- Job: keeps a small torsion spring centred on a hinge pin in a robotic hand's finger and thumb joints.
- Hinge pin: 2.47 mm, steel, pushed through from the side after spring and arbor are already in the joint.
- Spring: five or six turns, 3.7 to 3.8 mm wide. Its inside diameter shrinks as the joint closes, but never below 5.1 mm.
- Space along the pin: 3.95 mm, between a moving steel link and the wall of the hinge slot.
- Load: about 3 N from the spring's legs; the joint turns up to 90°, slowly and without oil.
- Nine in each hand, 900 a year; dry indoor use.

With only 3 N to carry, this is a spacer that must slide well, not a strong part. Acetal runs dry on steel and turns cleanly from bar, and 900 plain sleeves a year are quick lathe work.

The outside is 4.9 mm, which leaves at least 0.2 mm inside the tightest coil, so the spring cannot clamp it as the joint shuts. The 2.6 mm bore is 0.13 mm larger than the pin. The wall between them is 1.15 mm.

A length of 3.7 mm supports nearly the whole coil and leaves 0.25 mm of float beside the link. The pin arrives blind, so one end of the bore has a 0.3 mm lead-in. The outer edge at that end is bevelled by 0.2 mm, to slip into the spring.

CAD program (CadQuery, mm):

```python
"""Spring arbor."""

import cadquery as cq

LEAD_IN = 0.3
ARBOR_D, ARBOR_BORE, ARBOR_LENGTH = 4.9, 2.6, 3.7


def sleeve_profile(d, bore, length, edge=0.2):
    """A bush's section, with its lead-in at the upper end."""
    return [
        (bore / 2, 0),
        (d / 2, 0),
        (d / 2, length - edge),
        (d / 2 - edge, length),
        (bore / 2 + LEAD_IN, length),
        (bore / 2, length - LEAD_IN),
    ]


ARBOR = sleeve_profile(ARBOR_D, ARBOR_BORE, ARBOR_LENGTH)

result = cq.Workplane("XZ").polyline(ARBOR).close().revolve(360, (0, 0, 0), (0, 1, 0))
```
